A safety laser scanner stands in the nose of a transport robot, partly above its top cover. People lean there, so it needs a roof. 300 a year.

Positions are x across, y rearward from the drive axle, z above the floor.
- The scanner is 102 mm wide, centred on (0, −408). Its front is at y −459 and its top at z 225.
- It looks round through 275°, in a plane at z 195. The roof's support must not cut into that view.
- The top cover lies at z 181. Under it, a chassis plate takes two M4 screws at x ±45, y −315.5.
- A deck turns overhead, with its underside at z 251.
- Load: 200 N down at (0, −453).
- Nothing may stand ahead of the nose at y −463.

The roof can be held only from behind, so it is a cantilever: 200 N × 121.5 mm = 24 N m at its rear upright. In 3 mm sheet 124 mm wide that gives 24,300 / 186 = 131 MPa. S355 carries this easily. Aluminium of the same thickness would sag three times as far over the scanner.

The upright's width comes from the view. Standing 75 mm behind the scanner's axis and reaching 62 mm to each side, it hides 79° and leaves 281°.

The roof lies at z 244, 7 mm under the deck, and is 136 mm wide. Lips turned down at front and sides stiffen it. They end at z 227, above the scanner's top, so they stay out of its window. A foot bent rearward sits on the top cover, and its two screws reach through into the chassis plate, not just the thin sheet.

Roof, lips, upright and foot are one laser-cut blank, bent on a press brake and small enough to tumble.

The model, in OpenSCAD:

```openscad
// Scanner hood.

$fn = 96;
eps = 0.01;

HALF_L = 463;
NOSE_Z = 181;
HOOD_X = 68;
HOOD_Z = 244;
HOOD_LIP = 17;
HOOD_Y = -333;
HOOD_T = 3;
HOOD_SCREW_X = 45;
WALL_T = 8;
BEAM_T = 20;
SWING_GAP = 8;  // between a chassis plate and the arm that swings on it
BEAM_Y = -337.5;
BULKHEAD_Y = BEAM_Y + BEAM_T / 2 + SWING_GAP + WALL_T;
CLEAR_M4 = 4.5;
SIDES = [-1, 1];

function reversed(list) = [for (i = [len(list) - 1 : -1 : 0]) list[i]];

// A symmetric outline from its right half.
function mirrored(half) = concat(half, [for (p = reversed(half)) [-p.x, p.y]]);

function unit(v) = v / norm(v);
function left(v) = [-v.y, v.x];

// One face of a sheet with square bends, d to the left of its middle.
function face(points, r, d) =
    let (n = len(points) - 1)
    [
        points[0] + d * left(unit(points[1] - points[0])),
        for (i = [1 : n - 1])
            let (
                u = unit(points[i] - points[i - 1]),
                v = unit(points[i + 1] - points[i]),
                centre = points[i] + r * (v - u),
                bend_r = r - d * sign(left(u) * v)
            )
            for (a = [0 : 360 / $fn : 90])
                centre + bend_r * (sin(a) * u - cos(a) * v),
        points[n] + d * left(unit(points[n] - points[n - 1]))
    ];

// The section of a sheet whose middle runs through the points; inner radius t.
module bent(points, t) {
    polygon(concat(
        face(points, 1.5 * t, t / 2),
        reversed(face(points, 1.5 * t, -t / 2))
    ));
}

t = HOOD_T;
high = HOOD_Z - t / 2;
low = HOOD_Z - HOOD_LIP;
x = HOOD_X - t / 2;
front = -HALF_L + t / 2;
foot = NOSE_Z + t / 2;

run = [
    [front, low],
    [front, high],
    [HOOD_Y + t / 2, high],
    [HOOD_Y + t / 2, foot],
    [HOOD_Y + 27, foot]
];

module hood() {
    difference() {
        union() {
            rotate([90, 0, 90])
                linear_extrude(2 * (HOOD_X - 2 * t), center = true)
                    bent(run, t);

            translate([0, HOOD_Y - 2 * t, 0])
                rotate([90, 0, 0])
                    linear_extrude(HALF_L + HOOD_Y - 4 * t)
                        bent(mirrored([[x, low], [x, high]]), t);
        }

        // Screw holes in the foot
        for (i = SIDES)
            translate([i * HOOD_SCREW_X, BULKHEAD_Y - WALL_T / 2, NOSE_Z - eps])
                cylinder(d = CLEAR_M4, h = t + 2 * eps);
    }
}

hood();
```
